This is the fastest shaft of a toy clockwork, turning at about 600 rpm with some 1.2 N mm, and it carries the star wheel that works the brake. All places count from the mid-plane between two plates whose inner faces stand at ±6.5 mm, 0.5 mm thick with Ø1.6 holes: a 40-tooth wheel of module 0.4, 20° and −0.3 shift drives it from 9.6 mm away between −2.2 and −1.6 mm, and the star, 0.8 mm thick with a Ø3.12 bore, must sit from −0.6 to 0.2 mm and never slip. The second plate is lowered over all shafts at once; its neighbours reach 12.6 and 8.5 mm. Yearly need: 16,000.

Centres of 9.6 mm with 40 teeth of module 0.4 leave eight teeth for the pinion, shifted +0.3 against undercutting. At that size it is best cut on its own shaft. The shaft is headed in brass C260, which can be hobbed and runs well against a steel wheel.

The teeth span −3.2 to −0.6 mm, 1 mm past the driving wheel on each side. Their roots lie at Ø2.44 and the shaft is Ø2.3, so the hob runs out freely.

On the star's side the teeth continue as stubs cut down to Ø3.2. The star is pressed on them with 0.08 mm of grip, they key it, and their ends are riveted over. No separate hub is needed.

Shoulders at ±6.35 mm leave 0.15 mm of play at each plate. The Ø1.5 pivots end in points at ±9.5 mm, between the neighbours' 12.6 and 8.5, so the closing plate meets one shaft at a time.

CAD program (CadQuery, mm):

```python
"""Escape pinion."""

import math
import cadquery as cq

WIRE = 1.5
END_PLAY = 0.15
SECOND_MODULE = 0.4
PRESSURE = 20
SHIFT = 0.3
PINION_TEETH = 8
INSIDE = 6.5
SHOULDER = INSIDE - END_PLAY
ESCAPE_HUB = 2.3
STUB_SPREAD = 0.5
STAKE_H = 0.25
ESCAPE_TEETH_X = (-3.2, -0.6)
STAR_T = 0.8
ESCAPE_END = 9.5
LEAD_IN = 0.35


def polar(r, degrees):
    return r * math.cos(math.radians(degrees)), r * math.sin(math.radians(degrees))


def teeth(plane, count, module, shift):
    """The outline of a spur gear with a tooth on +X."""
    pitch, angle = module * count / 2, math.radians(PRESSURE)
    base, tip, root = pitch * math.cos(angle), pitch + module * (1 + shift), pitch - module * (1.25 - shift)

    def involute(r):
        a = math.acos(min(base / r, 1))
        return math.tan(a) - a

    def half(r):
        thickness = module * (math.pi / 2 + 2 * shift * math.tan(angle))
        return math.degrees(thickness / 2 / pitch + involute(pitch) - involute(r))

    middle = (base + tip) / 2
    shape = plane.moveTo(*polar(root, -half(root)))
    for k in range(count):
        at = 360 * k / count
        shape = (
            shape.lineTo(*polar(base, at - half(root)))
            .threePointArc(polar(middle, at - half(middle)), polar(tip, at - half(tip)))
            .lineTo(*polar(tip, at + half(tip)))
            .threePointArc(polar(middle, at + half(middle)), polar(base, at + half(base)))
            .lineTo(*polar(root, at + half(root)))
        )
        if k < count - 1:
            shape = shape.lineTo(*polar(root, at + 360 / count - half(root)))
    return shape.close()


def both_ends(*half):
    """A solid of revolution whose lower half mirrors these corners."""
    lower = [(r, -z) for r, z in half[::-1]]
    return cq.Workplane("XZ").polyline([*lower, *half]).close().revolve(360, (0, 0, 0), (0, 1, 0))


def pointed(d, end):
    """The profile of a shaft's end with its lead-in."""
    return [(d / 2, end - 1.5 * LEAD_IN), (d / 2 - LEAD_IN, end), (0, end)]


def pinion(module, teeth_x, wheel_t):
    """Eight teeth. At one end they stop at the pitch circle as stubs, which key a wheel and are riveted over it."""
    bottom, shoulder = teeth_x
    stub = module * PINION_TEETH
    outside = stub + 4 * module
    gear = teeth(cq.Workplane("XY", origin=(0, 0, bottom)), PINION_TEETH, module, SHIFT).extrude(
        shoulder - bottom + wheel_t + STAKE_H
    )
    for d, start, length in ((stub, 0, wheel_t), (stub + STUB_SPREAD, wheel_t, STAKE_H)):
        gear = gear.cut(
            cq.Workplane("XY", origin=(0, 0, shoulder + start)).circle(outside / 2 + 1).circle(d / 2).extrude(length)
        )
    return gear


arbor = both_ends((ESCAPE_HUB / 2, SHOULDER), (WIRE / 2, SHOULDER), *pointed(WIRE, ESCAPE_END))

result = arbor.union(pinion(SECOND_MODULE, ESCAPE_TEETH_X, STAR_T))
```
